- Drives the screw of a micro linear servo from the motor's pinion.
- Datum: front face of a ring on the screw, against which the gear seats; mm, forward positive.
- Pinion: nylon, 9 teeth, module 0.2, 20°, profile shift +0.3, roots 1.45 modules deep. Parallel axis at 4.3; teeth from −0.39 to 1.51.
- Screw: seat 0.9 in diameter up to 1.2, then a loose 0.82 tip up to 2.16. The gear goes on after the pinion, along the axis, into mesh.
- Ring behind the datum: 1.7 in diameter, 0.3 long, running against a fixed boss.
- Speed 7,400 rpm; torque 1.07 N mm at stall. Either shaft may float about 0.1 endways.
- Room: the host's surface is 4.3 from the axis.
- Frame swelling can open the centre distance slightly.
- Yearly need: 200,000.

The 4.3 mm centre distance at module 0.2 calls for 43 teeth in all, so the gear has 34. Its profile shift is −0.3, to balance the pinion's. I lengthen the tips by 0.2 modules, which the pinion's deep roots allow, so that the teeth keep contact when the frame swells. The tip diameter is 7.16 mm, which clears the host by 0.7 mm.

Acetal moulds these teeth cleanly and runs well on a nylon pinion. At stall the tooth force is only 1.07 / 3.4 = 0.3 N, so a 1.0 mm face is enough.

The teeth have a 0.12 mm chamfer on the back face, which enters the mesh first. A hub 2.0 mm across and 0.75 mm long lengthens the bore past the full seat. The bore is 0.88 mm with three flats standing 0.025 mm in, which crush on the seat and absorb moulding tolerance. A 0.22 mm skirt surrounds the ring and stops short of the boss.

The part in CadQuery (millimetres):

```python
"""Gear. Along z from the face that seats on the screw's ring; the teeth are chamfered where they slide into mesh."""

import math
import cadquery as cq

MODULE, PRESSURE_ANGLE = 0.2, 20
GEAR_BACKLASH = 0.03
GEAR_TEETH = 34
SHIFT = 0.3
DEEPER = 0.2  # modules more on the gear's tips and in the pinion's roots: contact ratio 1.3, and 1.1 in a swollen frame
GEAR_W, GEAR_HUB_D, GEAR_HUB_L, GEAR_SKIRT_L, TOOTH_CHAMFER = 1.0, 2.0, 0.75, 0.22, 0.12
GRIP = 0.02
CRUSH = 0.025  # three flats stand so far into the bore, and take up its tolerance
FRONT_BOSS_D = 2.3
LEAD_IN = 0.1
SEAT_D = 0.9
THRUST_D = 1.7
THRUST_ROOM = 0.1
EDGE_R = 0.15


def crush_bore(d, length):
    """Press-fit bore with three flats, one of them on top."""
    flats = cq.Workplane().transformed(rotate=(0, 0, -90)).polygon(3, 4 * (d / 2 - CRUSH)).extrude(length)
    return cq.Workplane().circle(d / 2).extrude(length).intersect(flats)


def toothed(teeth, shift, backlash, addendum=1, dedendum=1.25):
    """Outline of an involute wheel, with a tooth on +x."""
    pitch_r = MODULE * teeth / 2
    alpha = math.radians(PRESSURE_ANGLE)
    base_r, root_r, tip_r = pitch_r * math.cos(alpha), pitch_r - MODULE * (dedendum - shift), pitch_r + MODULE * (addendum + shift)
    thickness = MODULE * (math.pi / 2 + 2 * shift * math.tan(alpha)) - backlash

    def flank(r, side, tooth):
        roll = math.acos(min(base_r / r, 1))
        angle = 2 * math.pi * tooth / teeth + side * (thickness / 2 / pitch_r + math.tan(alpha) - alpha - math.tan(roll) + roll)
        return r * math.cos(angle), r * math.sin(angle)

    start_r = max(base_r, root_r)
    middle_r = (start_r + tip_r) / 2
    wheel = cq.Workplane().moveTo(*flank(root_r, -1, 0))
    for k in range(teeth):
        if root_r < base_r:
            wheel = wheel.lineTo(*flank(base_r, -1, k))
        wheel = (
            wheel.threePointArc(flank(middle_r, -1, k), flank(tip_r, -1, k))
            .threePointArc(flank(tip_r, 0, k), flank(tip_r, 1, k))
            .threePointArc(flank(middle_r, 1, k), flank(start_r, 1, k))
        )
        if root_r < base_r:
            wheel = wheel.lineTo(*flank(root_r, 1, k))
        wheel = wheel.threePointArc(flank(root_r, 0, k + 0.5), flank(root_r, -1, k + 1))
    return wheel.close()


tip_r = MODULE * (GEAR_TEETH / 2 + 1 + DEEPER - SHIFT)
hub = cq.Workplane(origin=(0, 0, GEAR_W)).circle(GEAR_HUB_D / 2).extrude(GEAR_HUB_L)
skirt = cq.Workplane().circle(FRONT_BOSS_D / 2).circle((THRUST_D + THRUST_ROOM) / 2).extrude(-GEAR_SKIRT_L)

result = (
    toothed(GEAR_TEETH, -SHIFT, GEAR_BACKLASH, addendum=1 + DEEPER)
    .extrude(GEAR_W)
    .intersect(cq.Solid.makeCone(tip_r - TOOTH_CHAMFER, tip_r - TOOTH_CHAMFER + GEAR_W, GEAR_W))
    .union(hub)
    .edges("%CIRCLE")
    .filter(lambda e: abs(e.Length() - math.pi * GEAR_HUB_D) < 0.01)
    .fillet(EDGE_R)
    .cut(crush_bore(SEAT_D - GRIP, GEAR_W + GEAR_HUB_L))
    .cut(cq.Solid.makeCone(SEAT_D / 2 + LEAD_IN, SEAT_D / 2 - LEAD_IN, 2 * LEAD_IN))
    .union(skirt)
)
```
